- Closes a servo's gear train from above and hangs the servo in its tray.
- Datum: middle of the 40.5 × 20 mm case, z up from the seam below; the lead end is −x.
- Output axis x −10: ball bearing 10 mm outside, z 9.6 to 12.1, 205 N sideways; a 5.9 mm spline passes out above.
- Bush 6 × 1.9 mm, x 1.15, lower face z 8.9, 150 N.
- Gear pin 1.5 mm, x 10.45, top z 10.65, 55 N.
- Wheels: 17.5 mm across at x −10, up to z 5.9; 15 mm at x 1.15, z 6.2 to 8.7; 15.3 mm at x 10.45, up to z 1, with a 9 mm hub up to z 5.9 and a 5.1 mm pinion up to z 8.75.
- A 2 mm pin circles the output at 6.2 mm radius, up to z 9.4. Stop it 96° either side of −x, against 231 N.
- Four 2 mm thread-forming screws on 36 × 15.5 mm, tips at z 5.5.
- Lips on the case below centre the cover from inside, up to z 0.9: an arc of 8.9 mm radius about the output, and two flats 17.4 mm apart at x 14.4.
- Tray face z 2.3, with 1 mm of rubber on it; mount necks 4.4 mm on 48 × 10 mm.
- 50,000 yearly.

Everything that locates the gears is on the inside, so a single mould core forms the hollow, the bearing seat and the stops together. The material is PC, and the mould parts at the underside of the ears.

The bearing seat is 9.99 mm, tight enough to hold the ring and loose enough to lift off by hand. A lip with an 8.8 mm opening keeps the ring in. The side walls are 1.25 mm, and a round well of 8.95 mm radius makes room for the 17.5 mm wheel.

Two solid blocks with round cradles catch the stop pin over 3.2 mm of its length: 231/(1.85 × 3.2) = 39 MPa, where PC yields near 60. A plain edge would meet the pin on a line.

The ears are 2.5 mm thick, each with a middle rib. Their 4.4 mm holes open to the end through 2.7 mm slots, so the rubber mounts push in from outside. Pilots of 1.7 mm take the case screws.

The model, in CadQuery:

```python
"""Gear cover. Heights count from the servo's floor; the seam, z = 0 in the brief, is at 25.7."""

import cadquery as cq
from math import atan2, cos, radians, sin, tan

case_l, case_w, corner_r = 40.5, 20, 1.5
draft = 0.5
seam_z = 25.7
wall = 1.25
inner_l, inner_w = 38.3, case_w - 2 * wall
screw_pitch = (36, 15.5)
screw_pilot_d = 1.7
screw_pilot_z = 32
post_r = 2.15
output_x = -10
output_centres, train_centres = 11.15, 9.3
middle_x = output_x + output_centres
motor_x = middle_x + train_centres
travel, overtravel = 90, 6  # driven to each side, and from there to the stops
ear_z, ear_t, ear_l, ear_r, edge_r = 29, 2.5, 52.8, 1, 0.4
ear_top = ear_z + ear_t
mount_pitch, mount_d, mount_slot = (48, 10), 4.4, 2.7
rib_w, rib_x, gusset_w, gusset_x = 1.4, 25.6, 1.05, 21.9
shelf_z, eave_z, top_z, bevel_w = 33.2, 36, 37.6, 2.2
bevel_x, slope = 13, [(11.3, eave_z), (case_l / 2, 32.8)]
boss_d, boss_z, eye_d = 12, 38.6, 8.8
groove_x, groove_pitch, groove_w, groove_depth, groove_y, groove_z = -3.2, 2.2, 1.4, 0.4, 5.1, 32.4
label_x = 5.25
label_l = 9.8
label_w = 13.8
label_t = 0.1
ceiling_z, well_r, well_wall = 36.4, 8.95, 1.2
lug_xs, lug_y, lug_z = (0.95, 4.2), 5.3, 31.9  # stops; x counts from the output
roof_knee, roof_middle, pad_d = (13.1, 34.9), (16.5, 33.7), 4.2  # the roof under the slope, and the boss of the short pin
second_pinion_z, second_pinion_face = 31.6, 2.85
train_z, end_play = second_pinion_z + second_pinion_face, 0.15  # top of the gear stacks
thrust_z = train_z + end_play
bush_d = 6
bush_l = 1.9
bush_wall = 1.2
bush_press = 0.03
bush_proud = 0.2
bush_chamfer = 0.15
short_pin_d, short_pin_z, short_pin_l = 1.5, 28.35, 8
pin_press = 0.01
pin_room = 0.15
pin_lead_in = 0.15
stop_r = 6.2
stop_d = 2
upper_outside, upper_width, upper_z = 10, 2.5, 35.3  # MR106, open
shaft_float = 0.1  # between the upper bearing and its lip
plastic_press = 0.01
total_h = 42.5
lean = tan(radians(draft))


def level(z):
    return cq.Workplane("XY", origin=(0, 0, z))


def at_angle(r, angle):
    return r * cos(angle), r * sin(angle)


def turned(x, points):
    """A profile of (radius, z) points, revolved about the upright axis at x."""
    return cq.Workplane("XZ", origin=(x, 0, 0)).polyline(points).close().revolve(360, (0, 0), (0, 1))


def cylinder(x, z, r, h):
    return cq.Workplane("XY", origin=(x, 0, z)).circle(r).extrude(h)


def rounded_rectangle(length, width, r):
    return cq.Sketch().rect(length, width).vertices().fillet(r)


def bush_seat(z):
    """The blind hole for a pin bush, with its lead-in, from its mouth at z upward."""
    r, end_z = (bush_d - bush_press) / 2, z + bush_l - bush_proud
    return turned(middle_x, [(0, z), (r + bush_chamfer, z), (r, z + bush_chamfer), (r, end_z), (0, end_z)])


def corner_post(side):
    """A screw post, run into the corner of the case."""
    x, y = screw_pitch[0] / 2 + 1.5, side * (screw_pitch[1] / 2 + 1.5)
    return (
        cq.Workplane("XY", origin=(x, y, seam_z))
        .placeSketch(rounded_rectangle(2 * post_r + 3, 2 * post_r + 3, post_r))
        .extrude(ceiling_z - seam_z, taper=-draft)
    )


def hull_outline(z, half_w, end_x, end_r):
    """Round about the output and square at the other end."""
    return (
        level(z)
        .moveTo(output_x, -half_w)
        .lineTo(end_x - end_r, -half_w)
        .tangentArcPoint((end_x, end_r - half_w), relative=False)
        .lineTo(end_x, half_w - end_r)
        .tangentArcPoint((end_x - end_r, half_w), relative=False)
        .lineTo(output_x, half_w)
        .threePointArc((output_x - half_w, 0), (output_x, -half_w))
        .close()
        .val()
    )


def gear_room():
    """The hollow of the gear cover"""
    half_w, end_x, knee_z = inner_w / 2, inner_l / 2, eave_z - 0.8
    loss = (knee_z - seam_z) * lean
    under_end = (end_x - loss, slope[1][1] - 0.7)
    room = (
        cq.Workplane("XZ")
        .polyline([
            under_end, (end_x, seam_z), (output_x, seam_z), (output_x, ceiling_z), (bevel_x - 2.6, ceiling_z),
            (motor_x + pad_d / 2 - 0.3, roof_knee[1] + 0.1), roof_knee,
        ])
        .threePointArc(roof_middle, under_end)
        .close()
        .extrude(half_w + 1, both=True)
    )
    side = [(half_w, seam_z), (half_w - loss, knee_z), (half_w - 1.7, ceiling_z)]
    room = room.intersect(
        cq.Workplane("YZ").polyline(side + [(-y, z) for y, z in side[::-1]]).close().extrude(case_l, both=True)
    )
    room = room.union(turned(output_x, [
        (0, seam_z), (well_r, seam_z), (well_r - loss, knee_z), (well_r - 1.7, ceiling_z), (0, ceiling_z),
    ]))
    room = room.cut(corner_post(-1)).cut(corner_post(1))
    # Bearing housing, bosses for the bush and the short pin, and two blocks that cradle the stop pin
    room = (
        room
        .cut(cylinder(output_x, upper_z, upper_outside / 2 + well_wall, top_z - upper_z))
        .cut(cylinder(middle_x, thrust_z + bush_proud, bush_d / 2 + bush_wall, top_z - thrust_z))
        .cut(cylinder(motor_x, thrust_z, pad_d / 2, top_z - thrust_z))
    )
    lugs = (
        level(lug_z)
        .center(output_x + sum(lug_xs) / 2, 0)
        .rarray(1, lug_y + well_r, 1, 2)
        .rect(lug_xs[1] - lug_xs[0], well_r - lug_y)
        .extrude(top_z - lug_z, taper=-draft)
    )
    back, side_y = at_angle(stop_r, radians(travel + overtravel))
    stops = (
        level(lug_z)
        .center(output_x - back, 0)
        .rarray(1, 2 * side_y, 1, 2)
        .circle(stop_d / 2 + 0.03)
        .extrude(upper_z + 0.4 - lug_z, taper=draft)
    )
    return room.cut(lugs).union(stops)


def side_grooves():
    """Three grooves over one upper edge of the cover."""
    outer, inner = case_w / 2 + 1, case_w / 2 - groove_depth
    band = (
        cq.Workplane("YZ")
        .polyline([
            (outer, ear_top), (outer, boss_z), (0, boss_z), (0, top_z - groove_depth),
            (case_w / 2 - bevel_w - 0.2, top_z - groove_depth), (inner - 0.06, eave_z - 0.2), (inner, ear_top),
        ])
        .close()
        .extrude(case_l / 2, both=True)
    )
    xs = [groove_x + i * groove_pitch for i in (-1, 0, 1)]
    from_top = (
        level(ear_z)
        .pushPoints([(x, groove_y + 5) for x in xs])
        .slot2D(10, groove_w, 90)
        .extrude(total_h - ear_z)
    )
    from_side = (
        cq.Workplane("XZ")
        .pushPoints([(x, groove_z + 5) for x in xs])
        .slot2D(10, groove_w, 90)
        .extrude(-case_w)
    )
    return band.intersect(from_top).intersect(from_side)


def ear_rib():
    """The round-backed rib on the ear at the motor end."""
    root_x = case_l / 2 - 1
    outline = cq.Workplane("YZ", origin=(root_x, 0, 0)).moveTo(0, shelf_z - 1.1).slot2D(2.2, rib_w, 90).val()
    run = cq.Vector(rib_x - root_x, 0, ear_top - shelf_z - 0.05)
    return cq.Workplane(obj=cq.Solid.extrudeLinear(cq.Face.makeFromWires(outline), run))


def bevelled_top():
    """It rises out of the rounded eave."""
    half_w, sunk = case_w / 2 - (eave_z - ear_z) * lean, edge_r / 3
    top = cq.Solid.makeLoft(
        [
            hull_outline(eave_z - sunk, half_w - sunk, bevel_x, bevel_w + 0.8),
            hull_outline(top_z, half_w - bevel_w, bevel_x - bevel_w, 0.8),
        ],
        True,
    )
    return cq.Workplane(obj=top).faces(">Z").edges().fillet(1)


def on_rim(edge):
    c = edge.Center()
    return (
        ear_top - 0.1 <= c.z <= top_z
        and (abs(c.y) > 1 or abs(c.x) > rib_x)
        and not -case_l / 2 < c.x < output_x + 0.1
    )


shelf_half, eave_half = (case_w / 2 - (z - ear_z) * lean for z in (shelf_z, eave_z))
cover = level(ear_z).placeSketch(rounded_rectangle(ear_l, case_w, ear_r)).extrude(eave_z - ear_z, taper=draft)

# Crowned slope at the motor end; shelf and round wall at the output end
slope_l, slope_h = slope[1][0] - slope[0][0], slope[0][1] - slope[1][1]
half_turn = atan2(slope_h, slope_l)
slope_r = slope_l / sin(2 * half_turn)
slope_middle = (slope[0][0] + slope_r * sin(half_turn), slope[0][1] - slope_r * (1 - cos(half_turn)))
above_slope = (
    cq.Workplane("XZ")
    .moveTo(*slope[0])
    .threePointArc(slope_middle, slope[1])
    .lineTo(gusset_x, ear_top)
    .lineTo(ear_l, ear_top)
    .lineTo(ear_l, top_z)
    .lineTo(slope[0][0], top_z)
    .close()
    .extrude(case_w, both=True)
)
above_shelf = (
    cq.Workplane("XZ")
    .polyline([
        (output_x, shelf_z), (output_x, top_z), (-ear_l, top_z), (-ear_l, ear_top), (-gusset_x, ear_top),
        (0.2 - case_l / 2, shelf_z),
    ])
    .close()
    .extrude(case_w, both=True)
)
cover = cover.cut(above_slope).cut(above_shelf)
cover = cover.edges().filter(on_rim).fillet(edge_r)
side = (
    cq.Sketch()
    .polygon([(0, shelf_z), (shelf_half, shelf_z), (eave_half, eave_z), (0, eave_z), (0, shelf_z)])
    .vertices(">Y and (not <X)")
    .fillet(edge_r)
)
cover = cover.union(
    cq.Workplane("YZ", origin=(output_x, 0, 0)).placeSketch(side).revolve(180, (0, 0), (0, 1))
)
cover = cover.union(bevelled_top())
cover = cover.union(cylinder(output_x, top_z, boss_d / 2, boss_z - top_z))
cover = cover.edges(">Z").fillet(0.7)
cover = cover.union(
    level(ear_z).placeSketch(rounded_rectangle(case_l, case_w, corner_r)).extrude(seam_z - ear_z, taper=draft)
)

# Ears: flat between two gussets, with a rib and two slotted holes each
cover = cover.cut(
    level(ear_top).rarray(ear_l, 1, 2, 1).rect(ear_l - case_l, case_w - 2 * gusset_w).extrude(top_z - ear_top)
)
cover = cover.edges(cq.selectors.NearestToPointSelector((case_l / 2, 0, slope[1][1]))).fillet(edge_r)
rib = ear_rib()
cover = cover.union(rib).union(rib.rotate((0, 0, 0), (0, 0, 1), 180))
cover = cover.cut(level(ear_z).rarray(*mount_pitch, 2, 2).circle(mount_d / 2).extrude(ear_t))
cover = cover.cut(
    level(ear_z).rarray(mount_pitch[0] + mount_d, mount_pitch[1], 2, 2).rect(mount_d, mount_slot).extrude(ear_t)
)
cover = cover.cut(level(top_z).center(label_x, 0).rect(label_l + 0.2, label_w + 0.2).extrude(-label_t))
grooves = side_grooves()
cover = cover.cut(grooves).cut(grooves.mirror("XZ"))
cover = cover.cut(gear_room())

# Bearing seat with its lip, seats for the bush and the short pin, and screw pilots
seat, eye, lip_z = (upper_outside - plastic_press) / 2, eye_d / 2, upper_z + upper_width + shaft_float
cover = cover.cut(turned(output_x, [
    (0, lug_z), (seat + 0.3, lug_z), (seat + 0.3, upper_z), (seat, upper_z + 0.3), (seat, lip_z), (eye, lip_z),
    (eye, boss_z - 0.4), (eye + 0.4, boss_z), (0, boss_z),
]))
cover = cover.cut(bush_seat(thrust_z + bush_proud))
pin_r, pin_mouth_r = (short_pin_d - pin_press) / 2, short_pin_d / 2 + pin_lead_in
pin_end_z = short_pin_z + short_pin_l + pin_room
cover = cover.cut(turned(motor_x, [
    (0, thrust_z), (pin_mouth_r, thrust_z), (pin_r, thrust_z + pin_mouth_r - pin_r), (pin_r, pin_end_z), (0, pin_end_z),
]))
cover = cover.cut(
    level(seam_z).rarray(*screw_pitch, 2, 2).circle(screw_pilot_d / 2).extrude(screw_pilot_z - seam_z, taper=draft)
)

result = cover
```
